Inside the belly of a 200 kg helicopter, this part joins the left and right rear legs and passes their landing loads into the frame. From the aircraft's middle plane, two frame blocks 25 mm thick stand at 82.5 mm on each side, each with a 35.2 mm bore and a vertical M8 bolt through its centre; the legs end in hardened steel tubes of 30 mm outside diameter, straight from 15 to about 150 mm out, which must plug in and be held by the same bolts. A landing at twice the weight brings 981 N upward and 1.14 kN forward at 550 mm out on each side; the place is wet and gritty, and 30 are needed a year.

Both legs load this piece at once, so the bending is constant between the blocks. The force on each side is 1.50 kN, 467 mm outside the block's centre: 0.70 kNm. The blocks' bore and the legs' ends leave room for a tube of 35 x 2.3 mm, whose bore of 30.4 mm takes the leg with 0.4 mm of play. It sees 700,000 / 1,814 mm³ = 390 MPa. Aluminium 6061 would yield at that size, so the tube is 42CrMo4.

It is sawn to 270 mm, drilled 9 mm through both walls at 82.5 mm each side, then hardened and phosphated. At 135 mm from the middle it ends before the legs begin to bend. Nothing is welded to it, because weld heat would soften the hardened wall. The two bolts hold tube and legs together in the blocks.

CAD program (OpenSCAD, mm):

```openscad
// Rear cross tube.

$fn = 96;

CLEAR_8 = 9;  // ISO 273 clearance hole
BEAM = 25;
BEAM_Y = 107.5;
CROSS_D = 35;
CROSS_WALL = 2.3;
CROSS_HALF = 135;
BLOCK_THICK = 25;
LEG_BOLT_SEAT = 30;
BLOCK_Y = BEAM_Y - BEAM / 2 - BLOCK_THICK / 2;

SIDES = [-1, 1];  // left, right

module tube() {
    rotate([90, 0, 0])
        linear_extrude(height = 2 * CROSS_HALF, center = true)
            difference() {
                circle(d = CROSS_D);
                circle(r = CROSS_D / 2 - CROSS_WALL);
            }
}

difference() {
    tube();
    for (side = SIDES)
        translate([0, side * BLOCK_Y, 0])
            cylinder(d = CLEAR_8, h = 2 * LEG_BOLT_SEAT, center = true);
}
```
